This is the visible outer part of a walking toy's leg; the same piece should serve left and right. Heights count down from the crank's axis, widths out from the toy's centre plane, in mm.

- Inner leg: an upright channel of 0.4 sheet, open outward. Its web lies from 6.6 to 7.0 out, and it is 10.76 wide inside. In both corners of the web, 9.4 down, is a slot 2.7 tall.
- Sole: 0.4 thick, top at 31.7 down, with two slots 2.5 × 0.5, 11.6 out and 5.15 ahead of and behind the leg's middle.
- The foot's cover and the body's opening leave room out to 14.8.
- After the leg is hung on its crank, a 9 mm disc is fitted from outside, its centre 0.5 from the crank's axis.

One leg carries 1 N at worst. We make 100,000 a year, for indoor use.

With 1 N to carry, stiffness in the hand matters more than strength. A U-shaped channel of 0.25 mm DC01, closed by the inner leg, makes a box. It is blanked flat and folded, and being symmetrical it fits both sides.

It is 10.7 mm wide, so it slips into the inner leg with 0.03 mm on each side. Its outer face is at 14.3 mm, half a millimetre inside the room allowed. The visible corners have an inside radius of 0.6 mm.

The flanges stop 0.3 mm short of the inner leg's web, so they can't hold the two apart. One 2.6 mm tab on each flange goes on through the web's slots and is bent over. Two more, 2.4 mm wide, go through the sole.

The top of the outer face has an arc of 5.2 mm radius cut out round the crank's axis. The 9 mm disc reaches 5.0 mm from that axis, so it passes through with 0.2 mm to spare.

CAD program (CadQuery, mm):

```python
"""Outer leg. Y is up from the crank's axis, X runs fore and aft from the leg's middle, and Z points outward from 14.05 mm off the toy's centre plane."""

import math
import cadquery as cq

TIN = 0.25
STRIP = 0.4  # thickness of the sole and the inner leg
THROW = 2
KEEPER_D = 9
KEEPER_THROW = 1.5
LEG_IN, LEG_OUT, LEG_DEEP, LEG_TOP, SOLE_AT = 6.6, 14.3, 10.7, -2.2, -32.1
LEG_R, LEG_TAB_AT, LEG_TAB_W, LEG_TAB_R = 0.6, -9.4, 2.6, 0.2
LEG_FOOT = SOLE_AT + STRIP
SOLE_TAB_AT, SOLE_TAB_W = 11.6, 2.4
TAB_L = 2  # straight length of a tab past its bend

datum = LEG_OUT - TIN  # Z = 0, from the toy's centre plane
web = LEG_DEEP / 2 - TIN - LEG_R
edge = LEG_IN + STRIP + 0.3 - datum
knee = LEG_IN + LEG_TAB_R - datum
heel = LEG_FOOT - STRIP + LEG_TAB_R
length = LEG_TOP - LEG_FOOT


def tab(plane, origin, root, bend, width, corners):
    """A tab that runs on from the flange at root, and turns inward at bend."""
    outer = LEG_TAB_R + TIN
    return (
        cq.Workplane(plane, origin=origin)
        .moveTo(LEG_DEEP / 2, root)
        .lineTo(LEG_DEEP / 2, bend)
        .tangentArcPoint((-outer, -outer))
        .line(-TAB_L, 0)
        .line(0, TIN)
        .line(TAB_L, 0)
        .tangentArcPoint((LEG_TAB_R, LEG_TAB_R))
        .lineTo(LEG_DEEP / 2 - TIN, root)
        .close()
        .extrude(width / 2, both=True)
        .edges(corners)
        .fillet(1)
    )


# A channel that nests in the inner leg
inside = (
    cq.Workplane("XY")
    .box(LEG_DEEP - 2 * TIN, length + 2, 1 - edge, centered=(True, False, False))
    .translate((0, LEG_FOOT - 1, edge - 1))
    .edges("|Y and >Z")
    .fillet(LEG_R)
)
channel = (
    cq.Workplane("XY")
    .box(LEG_DEEP, length, TIN - edge, centered=(True, False, False))
    .translate((0, LEG_FOOT, edge))
    .edges("|Y and >Z")
    .fillet(LEG_R + TIN)
    .cut(inside)
    .edges("|X and <Z")
    .fillet(0.2)
)

# Room for the keeper; the bends stop where its edge meets them
keeper_r = KEEPER_D / 2 + THROW - KEEPER_THROW + 0.2
bend_top = -math.sqrt(keeper_r**2 - web**2)
channel = channel.cut(
    cq.Workplane("XY", origin=(0, 0, -LEG_R)).circle(keeper_r).extrude(LEG_R + TIN + 1)
).cut(
    cq.Workplane("XY", origin=(0, bend_top, -LEG_R))
    .box(LEG_DEEP + 2, 2, LEG_R + TIN + 1, centered=(True, False, False))
)

# Two tabs go through the inner leg, and two through the sole
leg_tab = tab("XZ", (0, LEG_TAB_AT, 0), edge, knee, LEG_TAB_W, "|Z and <X")
sole_tab = tab("XY", (0, 0, SOLE_TAB_AT - datum), LEG_FOOT, heel, SOLE_TAB_W, "|Y and <X")

result = (
    channel
    .union(leg_tab)
    .union(leg_tab.mirror("YZ"))
    .union(sole_tab)
    .union(sole_tab.mirror("YZ"))
)
```
